A pressure screw pushes down on the middle of a heat press's head, and the head can take that push only at four points. Design the piece between them. From the screw's axis, four ceramic spacers of 10 mm diameter stand on a 36 mm circle, at 45° to the head's sides, under a 1.2 mm sheet cover on which the piece lies. An M4 screw runs down through each spacer. On top rest the screw's flat tip, 12 mm across, and a 44 mm retaining flange held by the same four screws. The push reaches 3.4 kN, half a million times. The heated platen below the insulation runs at up to 225 °C. Build rate is 2,000 presses a year, one piece in each.

This is a round plate loaded at its centre and carried near its rim. Treated as supported on the 18 mm radius, with the load spread over the 12 mm tip, a 4 mm plate bends to about 245 MPa at 3.4 kN. That is beyond the yield of S235, so I use S355. At 3 mm the stress would be about 435 MPa and the plate would yield.

The spacers' outer edges lie on a 46 mm circle. A 47 mm diameter covers them fully, so none is loaded on its edge, where ceramic chips.

Four 4.5 mm holes let the M4 screws through. The middle stays solid, because the tip bears there and rocks a little as the head levels itself. The plate is laser cut, tumbled and zinc plated; the sheet's own flatness is good enough, so nothing is machined.

The model, in OpenSCAD:

```openscad
// Thrust plate.

$fn = 96;

clear_m4 = 4.5;

thrust_d = 47;
thrust_t = 4;
flange_pcd = 36;

eps = 0.01;

difference() {
    cylinder(d = thrust_d, h = thrust_t);

    for (a = [45 : 90 : 315])
        rotate(a)
            translate([flange_pcd / 2, 0, -eps])
                cylinder(d = clear_m4, h = thrust_t + 2 * eps);
}
```
